The far end of a long cam shaft in a clockwork movement needs a bearing, which must also help to hold two horizontal plates apart. The datum is the centre of a slot, 5.2 mm along the shaft by 8.2 mm across it, cut through the 2 mm lower plate, at that plate's top face. The shaft is 5.96 mm thick, turns at 5 rpm, and its axis lies 30 mm up and 0.4 mm to the back. The upper plate's underside is 65 mm up. The lower plate has 3.4 mm holes 14 mm to the front and to the back of the slot, and the upper plate has one directly above it. Side load on the shaft is up to 5 N. The bearing is oiled at assembly and must last for decades; 24 a year.

The load is small: 5 N on a 6 × 5 mm bearing is under 0.2 MPa. Oiled brass under steel will carry that for a very long time, so the frame can be its own bearing with no bush.

I profile-cut it from 5 mm brass C260. The thickness is set by the edges: they take M3 threads from below and above, which leaves 1 mm of metal on each side. Each thread is 7 mm deep.

The foot is 40 mm wide so that its two screws stand well apart and keep the frame from rocking. Above it the plate narrows to 12 mm at the single top screw, with about 6 mm of metal left round the bearing.

An 8 mm tenon drops into the slot and locates the frame before the screws are tightened. It is 1.8 mm long, so it stays inside the 2 mm plate. The bearing is reamed to 6 mm in a jig after cutting, with a small lead-in at each side.

CAD program (FreeCAD, mm):

```python
"""End frame, drawn flat: x runs to the back, y up and z along the shaft. The brief's datum is at (36, 23, 2.5)."""

import math
import FreeCAD as App
import Part
from FreeCAD import Vector

M3_THREAD = 7
M3_DRILLED = 9


def polar(r, angle, centre=(0, 0)):
    return centre[0] + r * math.cos(math.radians(angle)), centre[1] + r * math.sin(math.radians(angle))


def tapped(at, along, d, pitch, thread, depth):
    """A blind tapped hole: the thread at its major diameter, and the core hole under it."""
    core = (d - pitch) / 2
    hole = Part.makeCylinder(d / 2, thread + 1, at - along, along)
    drill = Part.makeCylinder(core, depth, at, along)
    point = Part.makeCone(core, 0, 0.6 * core, at + along * depth, along)
    return hole.fuse([drill, point])


PLATE_T, FRAME_T, TENON, BED_Z, UPPER_Z = 2, 5, 8, 21, 88
BED_TOP = BED_Z + PLATE_T
BORE_LEAD = 0.3
FIRST = (0.7, 96, 24, 0)


def centres(pair):
    return pair[0] * (pair[1] + pair[2]) / 2


TO_CAMS = -30
BARREL = (0, 74)
CAMS = polar(centres(FIRST), TO_CAMS, BARREL)
SHAFT_D = 6


def bored(d, z0, z1, lead=BORE_LEAD):
    """A bore with a lead-in at each mouth."""
    r = d / 2
    bore = Part.makeCylinder(r, z1 - z0 - 2 * lead, Vector(0, 0, z0 + lead))
    bottom = Part.makeCone(r + lead, r, lead, Vector(0, 0, z0))
    top = Part.makeCone(r, r + lead, lead, Vector(0, 0, z1 - lead))
    return bore.fuse([bottom, top])


corners = [(16, BED_TOP), (56, BED_TOP), (56, 36), (45, 56), (42, UPPER_Z), (30, UPPER_Z), (27, 56), (16, 36)]
tenons, below, above = [36], [22, 50], [36]

outline = Part.makePolygon([Vector(x, y, 0) for x, y in corners + corners[:1]])
plate = Part.Face(outline).extrude(Vector(0, 0, FRAME_T))

tenon_h = 2 * PLATE_T - 0.4
for y in tenons:
    plate = plate.fuse(Part.makeBox(TENON, tenon_h, FRAME_T, Vector(y - TENON / 2, BED_TOP - tenon_h / 2, 0)))
plate = plate.removeSplitter()

plate = plate.cut(bored(SHAFT_D, 0, FRAME_T).translated(Vector(*CAMS, 0)))
for y in below:
    plate = plate.cut(tapped(Vector(y, BED_TOP, FRAME_T / 2), Vector(0, 1, 0), 3, 0.5, M3_THREAD, M3_DRILLED))
for y in above:
    plate = plate.cut(tapped(Vector(y, UPPER_Z, FRAME_T / 2), Vector(0, -1, 0), 3, 0.5, M3_THREAD, M3_DRILLED))

result = plate.removeSplitter()
Part.show(result)
```
